Design the fixed housing that holds a driven wheel's two bearings on its swing arm. Datum: the arm's outer face, z = 0, outward positive.

- Arm: 10 mm thick, 40 mm bore, whose inner 3 mm is taken by the gearbox. Four M6 threads on a 70 mm circle, at 0 degrees. Four M5 screw heads, 8.5 mm across and 5 mm high, stand on its face on a 52 mm circle at 45 degrees.
- Bearings: 20 × 42 × 12 mm, at z = 26 to 38 and 48 to 60, with a loose ring between their outer races.
- A 2 mm cap closes the end at z = 60, with four M3 screws on a 50 mm circle at 45 degrees.
- A 26 mm shaft collar turns inside, from z = -4 to 26.

Worst load: 1,177 N across the axis at z = 80. Room: 110 mm diameter. Floors may be wet. We build 800 a year.

The load makes 1,177 × 80 = 94 N m at the arm. An 84 mm flange, 10 mm thick, spreads it: tilting about its edge, the most loaded M6 is pulled with about 0.8 kN. A 39.96 mm spigot, 4 mm long, centres the housing in the arm and stays clear of the gearbox's 3 mm.

Everything that matters is round and on one axis, so it is turned from 6061-T6 bar and anodised with the fits masked. The bearing seat is 41.99 mm and runs from the open end to a shoulder at z = 26. Both bearings and their ring therefore go in from one side. Behind the shoulder a 35 mm bore clears the collar by 4.5 mm all round.

The body is 58 mm outside. That leaves an 8 mm wall, with the M3 threads in its middle. Four milled pockets, 10 mm across and 6 mm deep, cover the gearbox's screw heads so that the flange lies flat.

The part in FreeCAD (millimetres):

```python
"""Bearing carrier."""

import math
import FreeCAD as App
import Part
from FreeCAD import Vector

ARM_X = 155
ARM_T = 10
PILOT_D = 40
GEARBOX_PCD = 52
BEARING = (20, 42, 12)  # 6004-2RS C3: the fits take up half of its radial clearance
CARRIER_X = ARM_X + ARM_T / 2
CARRIER_D = 58
FLANGE_D = 84
FLANGE_T = 10
FLANGE_PCD = 70
SPIGOT = 4
CAP_PCD = 50
BEARING_X = 186
SPACER = 10
CAP_X = BEARING_X + 2 * BEARING[2] + SPACER
PILOT_PLAY = 0.04
CARRIER_BORE = 35
RING_SEAT_D = 41.99
HEAD_POCKET = (10, 6)
CLEAR = {3: 3.4, 4: 4.5, 5: 5.5, 6: 6.6, 8: 9}
PITCH = {3: 0.5, 4: 0.7, 5: 0.8, 6: 1, 8: 1.25, 10: 1.5, 22: 1}


def polar(r, degrees):
    return r * math.cos(math.radians(degrees)), r * math.sin(math.radians(degrees))


def turned(*points):
    """Half the section of a turned piece, from (diameter, z) or (diameter, z, chamfer)."""
    corners = [Vector(p[0] / 2, 0, p[1]) for p in points]
    outline = []
    for i, p in enumerate(points):
        corner = corners[i]
        if len(p) > 2:
            for neighbour in (corners[i - 1], corners[(i + 1) % len(corners)]):
                outline.append(corner + (neighbour - corner).normalize() * p[2])
        else:
            outline.append(corner)
    return Part.Face(Part.makePolygon(outline + [outline[0]]))


def revolved(section):
    return section.revolve(Vector(0, 0, 0), Vector(0, 0, 1), 360)


def circle_of(pcd, first, count=4):
    return [polar(pcd / 2, first + 360 / count * k) for k in range(count)]


def holes(d, points, depth):
    """Round holes of one diameter, from z = 0 up."""
    return [Part.makeCylinder(d / 2, depth, Vector(x, y, 0)) for x, y in points]


def blind_thread(d, depth):
    """What the tap drill and the tap take out below z = 0."""
    core, drilled = round(d - PITCH[d] + 0.01, 1), depth + 3 * PITCH[d]
    return revolved(turned((0, 0), (d, 0), (d, -depth), (core, -depth), (core, -drilled), (0, -drilled - 0.3 * core)))


seat, end, bore = BEARING_X - CARRIER_X, CAP_X - CARRIER_X, CARRIER_BORE
carrier = revolved(turned((bore, -SPIGOT), (PILOT_D - PILOT_PLAY, -SPIGOT, 0.5), (PILOT_D - PILOT_PLAY, 0), (FLANGE_D, 0, 0.5), (FLANGE_D, FLANGE_T, 0.5),
                          (CARRIER_D, FLANGE_T), (CARRIER_D, end, 0.5),
                          (RING_SEAT_D, end, 0.5), (RING_SEAT_D, seat), (bore, seat)))
carrier = carrier.cut(holes(CLEAR[6], circle_of(FLANGE_PCD, 0), FLANGE_T))
carrier = carrier.cut(holes(HEAD_POCKET[0], circle_of(GEARBOX_PCD, 45), HEAD_POCKET[1]))
thread = blind_thread(3, 8)
carrier = carrier.cut([thread.translated(Vector(x, y, end)) for x, y in circle_of(CAP_PCD, 45)])

result = carrier
Part.show(result)
```
